A robot's cables rise through the middle of its turning joint, which runs in oil. This fixed tube keeps cables and oil apart. Heights are from the foot's downward-facing seat, up along the joint's axis.

- Seat at 0: three M6 threads on a 112 mm circle, screwed from below. Screw heads leave a 180 mm circle free.
- Foot bore: 90 mm, from 0 to 45 mm. It must be oil-tight there; a 2.5 mm O-ring cord is standard.
- A shaft seal for 90 mm, at 218 to 230 mm, turns round the tube at up to 30 rpm. The tube's top end is pushed up through it.
- Between them, a 96 mm bore turns round the tube at up to 990 rpm.
- Inside: a cable bundle 60 mm across that twists half a turn each way.
- Nothing may stand above 240 mm.
- 100 a year.

The seal's lip needs a smooth steel track, but slides at only 0.14 m/s, so I leave it unhardened. The tube must also stay straight next to a fast bore. I turn it from hollow C45 bar and grind the outside to 89.85 mm. That leaves 3.1 mm to the turning bore.

The inside is 78 mm, so the 60 mm bundle can twist without rubbing hard, and the wall is still 5.9 mm. Both ends of the bore are chamfered to protect the cables.

A flange, 130 mm across and 6 mm thick, takes the three screws. The O-ring's groove sits 26 mm above the seat, well inside the foot's bore, and leaves 4.1 mm of wall under it. The top ends at 237 mm. Its last 7 mm taper down to 85 mm, at about 19 degrees, so the seal's lip opens gently as the end comes up through it.

The part in build123d (millimetres):

```python
"""Cable sleeve. z = 0 is the flange's lower face; the foot's seat, where the brief's heights start, is at z = 6."""

import math
from typing import NamedTuple
from build123d import *

WORLD = Location()
X, Y, Z = Vector(1, 0, 0), Vector(0, 1, 0), Vector(0, 0, 1)
PITCH = {3: 0.5, 4: 0.7, 5: 0.8, 6: 1, 8: 1.25, 10: 1.5, 12: 1.75, 16: 2}
CLEARANCE = {3: 3.4, 4: 4.5, 5: 5.5, 6: 6.6, 8: 9, 10: 11, 12: 13.5, 16: 17.5}
COUNTERBORE = {3: 6.5, 4: 8, 5: 10, 6: 11, 8: 15, 10: 18, 12: 20, 16: 26}
GROOVE_DEPTH = 1.9
GROOVE_WIDTH = 3.4
STOCK = 3  # the cut of a screw hole starts this far outside the face


def facing(way, at=(0, 0, 0), turn=0):
    """A plane through at whose z points along way."""
    way = Vector(way).normalized()
    across = Y if abs(way.X) > 0.99 else (X - way * way.X).normalized()
    return Plane(Vector(at), across, way).location * Rot(0, 0, turn)


def on_z(z, spots):
    return tuple(Vector(x, y, z) for x, y in spots)


def polar(r, angle, centre=(0, 0)):
    return centre[0] + r * math.cos(math.radians(angle)), centre[1] + r * math.sin(math.radians(angle))


def ring(r, count, start=0, centre=(0, 0)):
    return [polar(r, start + 360 * k / count, centre) for k in range(count)]


def turned_to(place, way):
    return (place * Pos(way)).position - place.position


class Bolts(NamedTuple):
    """A screwed joint: where the heads bear, the way out of the work, and the thickness that is clamped."""

    seats: tuple
    way: Vector
    size: int
    length: int
    grip: float
    sink: float = 0  # height of the counterbore over the seat
    standard: str = "ISO4762"

    def within(self, place):
        back = place.inverse()
        return self._replace(seats=tuple((back * Pos(p)).position for p in self.seats), way=turned_to(back, self.way))

    def places(self):
        return [facing(self.way, p) for p in self.seats]

    @property
    def mouths(self):
        return [p - self.way * self.grip for p in self.seats]

    @property
    def thread_depth(self):
        return self.length - self.grip + 2 * PITCH[self.size]

    @property
    def drill_depth(self):
        return self.thread_depth + 3 * PITCH[self.size]

    def from_behind(self, wall):
        """The same tapped holes, made through a wall from its other side."""
        return Bolts(tuple(p - self.way * wall for p in self.mouths), -self.way, self.size, wall, 0)

    def threads(self):
        return [{"male": False, "d": self.size, "pitch": PITCH[self.size], "from": p, "to": p - self.way * self.thread_depth} for p in self.mouths]


def rounded(corners):
    """The circles that round a polygon of (u, v, radius), anticlockwise; a hollow corner gets a negative radius."""
    circles = []
    for before, (u, v, r), after in zip(corners[-1:] + corners[:-1], corners, corners[1:] + corners[:1]):
        a, b = ((Vector(*p[:2]) - Vector(u, v)).normalized() for p in (before, after))
        centre = Vector(u, v) + (a + b).normalized() * (r / math.sin(math.radians(a.get_angle(b)) / 2))
        circles.append((centre.X, centre.Y, r if b.cross(a).Z > 0 else -r))
    return circles


def outline(circles, place=WORLD):
    """The face inside a string drawn anticlockwise round circles of (u, v, radius)."""
    runs = []
    for (u0, v0, r0), (u1, v1, r1) in zip(circles, circles[1:] + circles[:1]):
        out = math.atan2(v1 - v0, u1 - u0) - math.acos((r0 - r1) / math.hypot(u1 - u0, v1 - v0))
        runs.append((Vector(*polar(r0, math.degrees(out), (u0, v0))), Vector(*polar(r1, math.degrees(out), (u1, v1)))))
    edges = []
    for (a, b), (c, _) in zip(runs, runs[1:] + runs[:1]):
        edges.append(Edge.make_line(a, b))
        if (c - b).length > 1e-6:
            edges.append(Edge.make_tangent_arc(b, b - a, c))
    return Face(Wire(edges)).moved(place)


def disc(d, place=WORLD):
    return Face(Wire.make_circle(d / 2)).moved(place)


def spun(profile, place=WORLD):
    """A solid of revolution through (radius, z); a third number rounds that corner."""
    with BuildPart() as part:
        revolve(outline(rounded([(*p, 0)[:3] for p in profile]), Plane.XZ.location), Axis.Z)
    return part.part.moved(place)


def sleeve(bore, outside, z0, z1, lead=0):
    """The profile of a ring, with its outer edges broken."""
    r = outside / 2
    return [(bore / 2, z0), *([(r - lead, z0), (r, z0 + lead), (r, z1 - lead), (r - lead, z1)] if lead else [(r, z0), (r, z1)]), (bore / 2, z1)]


def sink_holes(points, way, d, depth):
    extrude([disc(d, facing(way, p)) for p in points], depth, dir=-way, mode=Mode.SUBTRACT)


def clear(*joints):
    """Clearance holes and counterbores in the clamped piece."""
    for b in joints:
        sink_holes([p + b.way * (b.sink + STOCK) for p in b.seats], b.way, CLEARANCE[b.size], b.grip + b.sink + STOCK)
        if b.sink:
            sink_holes(b.seats, -b.way, COUNTERBORE[b.size], b.sink)


def pilot_groove(bore, z):
    """The groove of an O-ring round a pilot that goes into this bore; z is its middle."""
    add(spun(sleeve(bore - 2 * GROOVE_DEPTH, bore, z - GROOVE_WIDTH / 2, z + GROOVE_WIDTH / 2)), mode=Mode.SUBTRACT)


TURRET_UNDER = 150
SLEEVE_D, SLEEVE_BORE, SLEEVE_FLANGE = 90, 78, 130
SLEEVE_BOLTS = Bolts(on_z(TURRET_UNDER - 6, ring(56, 3)), -Z, 6, 16, 6)
SLEEVE_AT = Pos(0, 0, TURRET_UNDER - 6)
SLEEVE_LENGTH, SLEEVE_R = 243, (SLEEVE_D - 0.15) / 2
SLEEVE_RING_Z = 32
SLEEVE_NOSE, SLEEVE_TAPER = 85, 7  # it opens the lip of the shaft seal at about 19 degrees
CABLE_SLEEVE = [(SLEEVE_BORE / 2 + 2, 0), (SLEEVE_FLANGE / 2, 0), (SLEEVE_FLANGE / 2, 6), (SLEEVE_R, 6), (SLEEVE_R, SLEEVE_LENGTH - SLEEVE_TAPER), (SLEEVE_NOSE / 2, SLEEVE_LENGTH), (SLEEVE_BORE / 2 + 1, SLEEVE_LENGTH), (SLEEVE_BORE / 2, SLEEVE_LENGTH - 1), (SLEEVE_BORE / 2, 2)]

with BuildPart() as part:
    add(spun(CABLE_SLEEVE))
    pilot_groove(SLEEVE_D, SLEEVE_RING_Z)
    clear(SLEEVE_BOLTS.within(SLEEVE_AT))

result = part.part
```
